Side panel for a tracked indoor robot, covering the side of its running gear. 4 a year. Positions are (behind the front axle, above the floor), in mm.

- Track: from −93 to 607, 186 high, 39 mm inside the panel. The axles' end screws, at (0, 93) and (514, 93), are about 33 mm inside it.
- Deck: edge 270 high, from −143 to 472. M5 screws go into the rail under it at (−101.5, 258.5), (168.5, 258.5) and (438.5, 258.5).
- A stay takes an M6 screw at (186, 122).
- Rear hood: the panel shuts its open end. The hood is 200 high as far as 569, falls at 45 degrees to (623, 146), then drops to 34. M4 screws at (536, 190) and (613, 60).
- Two people lift by the rail. Finger cups, 100 wide inside, sit behind the panel at 106 and 361, from 213 high up to the rail, whose underside is at 248.5.
- A 30 N kick at (346, 90) mustn't push it into the track.
- It must clear 10 mm cable covers.

A flat guard with a free outline suits laser-cut sheet. I use 3 mm plywood, painted outside and left bare where the cups are glued on.

It is 771 mm long. The whole lower edge runs 20 mm above the floor, with a 20 mm radius at the front corner. That clears the cable covers by 10 mm, and closes the hood to 14 mm below its own edge. At 70 mm, a hand would pass under the front part and reach the moving track. Fingers still fit under it, and the track is only 39 mm behind, so the driver must also stop before anyone comes within arm's reach. The panel goes on about 20 mm low, so that its cups can rise behind the rail; that leaves no room above the floor, so the robot stands on blocks for it.

Two hand holes, 100 × 36 mm with 6 mm corners, match the cups. Their upper edge lies 0.5 mm above the rail's underside, so the fingers bear on the rail and the plywood carries none of the lift, as long as the panel is held up while its screws are tightened. Left hanging in the 0.8 mm of play at the rail's screws, it would put that edge 0.3 mm below the rail's underside.

Screw holes are 1.5 to 2 mm over size, because six fixings on three different neighbours won't line up exactly. The stay holds the panel low down, 160 mm ahead of the kick; how far it bends at the kick is to be tested against the 39 mm gap. So is the lower front corner, nearly 240 mm below the nearest screw, under the same 30 N.

The part in build123d (millimetres):

```python
"""Side panel, or cheek. x runs back from a line 36 mm behind the front axle, so each x is 36 less than in the brief; y is the height above the floor."""

from build123d import *

SKIN = 3
SHEET = 2
M5_CLEAR = 5.5
M6_CLEAR = 6.6
TUBE = 20
HOOD_Z = 200
TAIL_Y = 587
HOOD_BLOCK = (16, 16, 18)
HOOD_BLOCKS_AT = [(500, HOOD_Z - SHEET - HOOD_BLOCK[0] / 2), (TAIL_Y - SHEET - HOOD_BLOCK[0] / 2, 60)]
DECK_Z = 270
DECK_T = 1.5
CHEEK_Z = 20  # the lower edge: too low for a hand to pass under, though fingers still fit, and 10 above the cable covers
CHEEK_TOP, CHEEK_FOOT, CHEEK_R = [(-180, 271), (140, 297), (448, 294)], [(-136, CHEEK_Z)], 20
CHEEK_TAIL, TAIL_R = [(TAIL_Y + 4, 155), (TAIL_Y + 4, CHEEK_Z)], 15  # it shuts the hood's end
FRAME_TOP = DECK_Z - DECK_T
RAIL_Z = FRAME_TOP - TUBE / 2
EDGE_Y = (-163, 428)
CHEEK_SCREWS_Y = [sum(EDGE_Y) / 2 + k * 270 for k in (-1, 0, 1)]
GRIPS_Y, GRIP, GRIP_Z, GRIP_R = (70, 325), (100, 36), 213, 6  # two hand holes in each cheek, under the rail
STAY_AT = (150, 122)
STAY_HOLE = 8

with BuildPart() as cheek:
    with BuildSketch() as flat:
        with BuildLine():
            ThreePointArc(*CHEEK_TOP)
            Polyline(CHEEK_TOP[-1], *CHEEK_TAIL, *CHEEK_FOOT, CHEEK_TOP[0])
        make_face()
        for corners, radius in ((CHEEK_FOOT, CHEEK_R), (CHEEK_TAIL[::2], TAIL_R), ([*CHEEK_TOP[::2], CHEEK_TAIL[1]], 2)):
            fillet([flat.vertices().sort_by_distance((*corner, 0))[0] for corner in corners], radius)
        for spots, d in (([(y, RAIL_Z) for y in CHEEK_SCREWS_Y], M6_CLEAR), ([STAY_AT], STAY_HOLE), (HOOD_BLOCKS_AT, M5_CLEAR)):
            with Locations(*spots):
                Circle(d / 2, mode=Mode.SUBTRACT)
        with Locations(*[(y, GRIP_Z + GRIP[1] / 2) for y in GRIPS_Y]):
            RectangleRounded(*GRIP, GRIP_R, mode=Mode.SUBTRACT)
    extrude(amount=SKIN)

result = cheek.part
```
